Solder tails on the underside of a server's main board face a bare steel floor 11 mm below. We want something on the floor that stops a short if the board flexes or a loose screw gets under it. 3,000 a year.

Datum is the board's rear left corner seen from above, ports towards you. The board is 304.8 wide and 254 deep. Standoffs 4.2 mm across rise from the floor at (6.35; 33.02, 190.5, 237.49), (163.83; 10.16, 237.49), (209.55; 187.96) and (288.29; 10.16, 165.1, 237.49). A wall stands 0.7 mm to the left of the datum and the rear panel 1.5 mm behind it. Tabs rise from the floor along that panel, and at floor level they reach 2.3 mm in front of it. They lean forward, and their tips, 5 mm above the floor, reach 3.6 mm in front of it. Stick-on rubber feet, 10 mm across, will sit on your part, two under the board and two centred 260 mm forward of the datum. The air may reach 55 °C. It is fitted by hand after the standoffs are in.

Nothing here carries load, so a thin insulating sheet stuck to the floor will do. I choose 0.25 mm flame-retardant polycarbonate, which is tough enough against a loose screw, unaffected by 55 °C air, and takes almost none of the 11 mm.

The sheet is 300 x 285.4 mm. It stops 2 mm short of the left wall and 2.6 mm short of the rear panel, which clears the floor tabs by 0.3 mm, so it can lie flat. The tabs' tips overhang its rear edge by 1 mm, so lower it 1.5 mm forward of its place, which the holes allow, and slide it back under the tips before it touches the floor. In front it runs 32.5 mm past the board, because two of the feet stand there.

Six standoffs get 8 mm round holes, which leave 1.9 mm all round for placing it. The three on the left are too near the edge: a round hole would leave a strip only 1 mm wide, which tears. Those become open notches, 8 mm wide. A steel-rule die cuts the whole outline in one stroke.

CAD program (FreeCAD, mm):

```python
"""Film. The brief's datum, the board's rear left corner, is at x = -95.3, y = -304.5.
+x runs to the right, +y forward from the ports, and z = 0 is the top of the floor."""

import FreeCAD as App
import Part
from FreeCAD import Vector

BOARD_X, BOARD_Y = (-95.3, 209.5), (-304.5, -50.5)
ATX = [(16.51, 10.16), (140.97, 10.16), (298.45, 33.02), (16.51, 165.1), (95.25, 187.96), (298.45, 190.5), (16.51, 237.49), (140.97, 237.49),
       (298.45, 237.49)]
BOARD_HOLES = [(BOARD_X[1] - x, BOARD_Y[0] + y) for x, y in ATX]
FILM_X = (-94, 206)
FILM_Y = (-303.4, -18)
FILM_T = 0.25

holes = [Part.makeCylinder(8 / 2, FILM_T, Vector(x, y, 0)) for x, y in BOARD_HOLES if x > 0]
notches = [
    Part.makeBox(12, 8, FILM_T, Vector(x - 2 - 12 / 2, y - 8 / 2, 0))
    for x, y in BOARD_HOLES if x < 0
]

film = Part.makeBox(FILM_X[1] - FILM_X[0], FILM_Y[1] - FILM_Y[0], FILM_T, Vector(FILM_X[0], FILM_Y[0], 0))
film = film.cut(holes + notches)

result = film
Part.show(result)
```
